At the front of a robot's wrist a crossed roller bearing carries the turning tool flange. Your part holds the bearing's outer ring in the wrist body and carries the seal that keeps spatter out and grease in.

Measure forward from the bearing's front face. The outer ring is 86 mm outside and about 80 mm inside, and stands 0.2 mm proud of the body. The body's face is 101 mm across flats, with eight M3 threads on a 93 mm circle, the first at 22.5°. The flange is a 74 mm cylinder up to 24 mm, and the tool sits at 28 mm. The seal is 74 x 82 x 3 mm and is pressed in from the front.

A jolt can tilt the bearing with 46 N m and pull it forward with 300 N. A zero mark must face the flange's mark at 135°. 1,500 a year.

One ring can do both jobs, with a flange for the screws and a collar for the seal.

The flange is 99 mm across and 6 mm thick. On the 93 mm circle, 5.5 mm screw heads just fit between its edge and the 86 mm collar. Because the bearing stands 0.2 mm proud, the ring presses on it and not on the body. The jolt adds at most 4 x 46 / (8 x 0.093) + 300 / 8 = 285 N to the worst screw.

The 80 mm bore covers the outer ring's face and stays 3 mm clear of the turning flange. At the front it opens to 82 mm for the seal, 3 mm deep, so the seal lies flush. That leaves a 2 mm wall, thin enough to want steel: C45, turned from both ends and blackened. The ring is 16 mm long in all, well behind the tool. Eight holes and the mark are cut on the mill.

The model, in build123d:

```python
"""J6 clamp ring."""

import math
from collections import namedtuple
from build123d import *

LEAD_IN = 0.5
CLEAR = {3: 3.4, 4: 4.5, 5: 5.5, 6: 6.6, 8: 9, 10: 11, 12: 13.5, 16: 18}
Bearing = namedtuple("Bearing", "bore od w")
WRIST_SEAL = Bearing(74, 82, 3)
TICK_W = 2
TICK_DEEP = 0.5
WRIST_RING_PCD = 93
J6_CLAMP = (99, 6, 86, 10)  # diameter and height of its two steps
J6_TICK = 135
FLIP = Rot(180, 0, 0)


def up(height):
    return Pos(0, 0, height)


def polar(face, pcd, angles):
    return [face * Rot(0, 0, a) * Pos(pcd / 2, 0) for a in angles]


def ring(face, pcd, count, start=0):
    return polar(face, pcd, [start + 360 * k / count for k in range(count)])


def corners(x0, x1, y0, y1, r=0):
    return [(x0, y0, r), (x1, y0, r), (x1, y1, r), (x0, y1, r)]


def oblong(w, h, r=0, x=0, y=0):
    return corners(x - w / 2, x + w / 2, y - h / 2, y + h / 2, r)


def closed(bends):
    """A face from corners, each a point or the three points of an arc, joined by lines."""
    edges = []
    for here, following in zip(bends, bends[1:] + bends[:1]):
        if len(here) == 3:
            edges.append(Edge.make_three_point_arc(*here))
        if (following[0] - here[-1]).length > 1e-6:
            edges.append(Edge.make_line(here[-1], following[0]))
    face = Face(Wire(edges))
    return face if face.normal_at().Z > 0 else closed([b[::-1] for b in bends[::-1]])


def outline(points):
    """A polygon of (x, y) or (x, y, corner radius)."""
    tips, bends = [Vector(*p[:2]) for p in points], []
    for k, (tip, point) in enumerate(zip(tips, points)):
        r = point[2] if len(point) > 2 else 0
        a, b = (tips[k - 1] - tip).normalized(), (tips[(k + 1) % len(tips)] - tip).normalized()
        half = math.radians(a.get_angle(b)) / 2
        bends.append([tip + a * (r / math.tan(half)), tip + (a + b).normalized() * (r / math.sin(half) - r), tip + b * (r / math.tan(half))] if r else [tip])
    return closed(bends)


def steps_outline(steps, inside=False, edge=LEAD_IN):
    """(r, z) along turned steps, each (d, length) or a cone (d, d, length), with the outer corners chamfered."""
    points, z = [], 0
    for k, step in enumerate(steps):
        r0, r1, length = step[0] / 2, step[-2] / 2, step[-1]
        for r, here, way, other in ((r0, z, 1, steps[k - 1][-2] if k else None), (r1, z + length, -1, steps[k + 1][0] if k + 1 < len(steps) else None)):
            side = 1 if inside else -1
            proud = r0 == r1 and r > 0 and edge and (other is None or (other / 2 - r) * side > edge + 0.2)
            points += [(r + side * edge, here), (r, here + way * edge)][::way] if proud else [(r, here)]
        z += length
    return [p for k, p in enumerate(points) if not k or math.dist(p, points[k - 1]) > 1e-6]


Round = namedtuple("Round", "outer inner edge", defaults=(None, LEAD_IN))


def length_of(shape):
    return sum(step[-1] for step in shape.outer)


def half_section(shape):
    """The face that is revolved about z to give a turned piece."""
    inner = steps_outline(shape.inner or [(0, length_of(shape))], True, shape.edge)
    return Plane.XZ * outline(steps_outline(shape.outer, False, shape.edge) + inner[::-1])


Cut = namedtuple("Cut", "kind place d depth more", defaults=(None,))
POINT = math.tan(math.radians(20)) / 2  # a 140 degree drill point, in diameters


def drilled(places, d, depth):
    return [Cut("drill", p, d, depth) for p in places]


def pocket(place, face, depth, cutter):
    return [Cut("pocket", place, cutter, depth, face)]


def removed(cut):
    r, floor = cut.d / 2, -cut.depth
    if cut.kind in ("face", "pocket"):
        return cut.place * Solid.extrude(outline(oblong(*cut.more)) if cut.kind == "face" else cut.more, (0, 0, floor))
    section = {"drill": [(0, floor - POINT * cut.d), (r, floor), (r, 0)], "sink": [(0, floor), (r, 0)],
               "seat": [(0, floor), (r, floor), (r, -LEAD_IN), (r + LEAD_IN, 0)]}.get(cut.kind, [(0, floor), (r, floor), (r, 0)])
    return cut.place * Solid.revolve(Plane.XZ * outline(section + [(0, 0)]), 360, Axis.Z)


def machine(cuts):
    """Takes the features off the part that is being built."""
    milled = [[cut] for cut in cuts if cut.more is not None]
    patterns = [[cut for cut in cuts if cut.kind in kinds] for kinds in (("spotface", "sink"), ("tap", "ream"), ("drill",))]
    for batch in filter(None, milled + patterns):
        add([removed(cut) for cut in batch], mode=Mode.SUBTRACT, clean=False)


def tick(place, length, depth=TICK_DEEP):
    """A zero mark along the frame's x."""
    return pocket(place, outline(oblong(length, TICK_W, TICK_W / 2)), depth, TICK_W)


J6_CLAMP_RING = Round([J6_CLAMP[:2], J6_CLAMP[2:]], [(80, J6_CLAMP[1] + J6_CLAMP[3] - WRIST_SEAL.w), (WRIST_SEAL.od, WRIST_SEAL.w)], 0.3)
J6_CLAMP_SCREWS = ring(up(J6_CLAMP[1]), WRIST_RING_PCD, 8, 22.5)
J6_CLAMP_CUTS = (drilled([p * up(-J6_CLAMP[1]) * FLIP for p in J6_CLAMP_SCREWS], CLEAR[3], J6_CLAMP[1] + 1)
                 + tick(*polar(up(length_of(J6_CLAMP_RING)), J6_CLAMP[2] - 2, [J6_TICK]), 6))
shape = J6_CLAMP_RING
cuts = J6_CLAMP_CUTS
start = 0

with BuildPart() as part:
    revolve(up(start) * half_section(shape), Axis.Z)
    machine(cuts)

result = part.part
```
